The left and right steering cranks of a robot car must turn together. This link joins them.

- The cranks pivot 44 mm apart. Each has an arm of 15 mm, and the two arms stay parallel as they swing 27.5 degrees each way.
- Each arm carries an upright steel bush, 3.96 mm in diameter. Between its 6 mm flange and the 6 mm head of its screw there are 4.3 mm.
- A knock on a front wheel sends 53 N through the link, as push or pull.
- Play here shows up directly as play at the left wheel.
- Dry indoor use, no greasing.
- 100 a year.

Parallel arms of equal length keep their ends as far apart as their pivots, so the eyes are 44 mm apart. At 100 a year a mould wouldn't pay, so I sinter the link from PA12. It runs dry on steel bushes.

Sintered holes would be too loose for steering. Both eyes are reamed to 4.00 mm in one jig, which leaves 0.04 mm of play on each bush and fixes the spacing. They are 7 mm across and 4 mm thick, so they have 0.3 mm of side play and cannot be clamped by the screws.

The bar between them is 4 mm wide and 3.4 mm thick. In pull, 53 N gives about 4 MPa. Push decides the section: over 44 mm, with a modulus of 1,700 MPa, the bar would buckle at about 110 N, twice the load.

The model, in build123d:

```python
"""Drag link."""

from math import atan2, degrees, hypot
from build123d import *

LEAD_IN = 0.4
EYE_D = 7
EYE_W = 4
BUSH_D = 4
POST_X = 22
CUT = Mode.SUBTRACT
X, Y, Z = Vector(1, 0, 0), Vector(0, 1, 0), Vector(0, 0, 1)


def bar_between(points, width):
    """A sketch of a round-ended bar through the points."""
    with BuildSketch() as sketch:
        for a, b in zip(points, points[1:]):
            with Locations(((a[0] + b[0]) / 2, (a[1] + b[1]) / 2)):
                SlotCenterToCenter(hypot(b[0] - a[0], b[1] - a[1]), width, degrees(atan2(b[1] - a[1], b[0] - a[0])))
    return sketch.sketch


def pad(axis, sketch, start, end, mode=Mode.ADD):
    """Extrudes a sketch along an axis. It is drawn in (y, z) for X, (x, z) for Y and (x, y) for Z."""
    plane = Plane.YZ if axis == X else Plane.XZ if axis == Y else Plane.XY
    extrude(Pos(axis * start) * (plane * sketch), amount=end - start, dir=axis, mode=mode)


def boss(axis, centres, d, start, end, mode=Mode.ADD):
    with BuildSketch() as sketch:
        with Locations(*centres):
            Circle(d / 2)
    pad(axis, sketch.sketch, start, end, mode)


def bore(axis, centres, d, start, end):
    boss(axis, centres, d, start, end, CUT)


def lead_in(axis, centres, d, face, way, size=LEAD_IN):
    """Chamfers the mouths of bores in the face at that place on the axis; way points into the piece."""
    plane = Plane.YZ if axis == X else Plane.XZ if axis == Y else Plane.XY
    for centre in centres:
        mouth = Plane(plane.from_local_coords(centre) + axis * face, z_dir=axis * way)
        add(mouth * Solid.make_cone(d / 2 + size, d / 2 - 0.1, size + 0.1), mode=CUT)


def span(half):
    return (-half, half)


def two_eyed_link(length):
    eyes = [(0, 0), (length, 0)]
    pad(Z, bar_between(eyes, 4), *span(EYE_W / 2 - 0.3))
    boss(Z, eyes, EYE_D, *span(EYE_W / 2))
    bore(Z, eyes, BUSH_D, *span(EYE_W / 2))
    for s in (1, -1):
        lead_in(Z, eyes, BUSH_D, s * EYE_W / 2, -s, 0.3)


with BuildPart() as link:
    two_eyed_link(2 * POST_X)

result = link.part
```
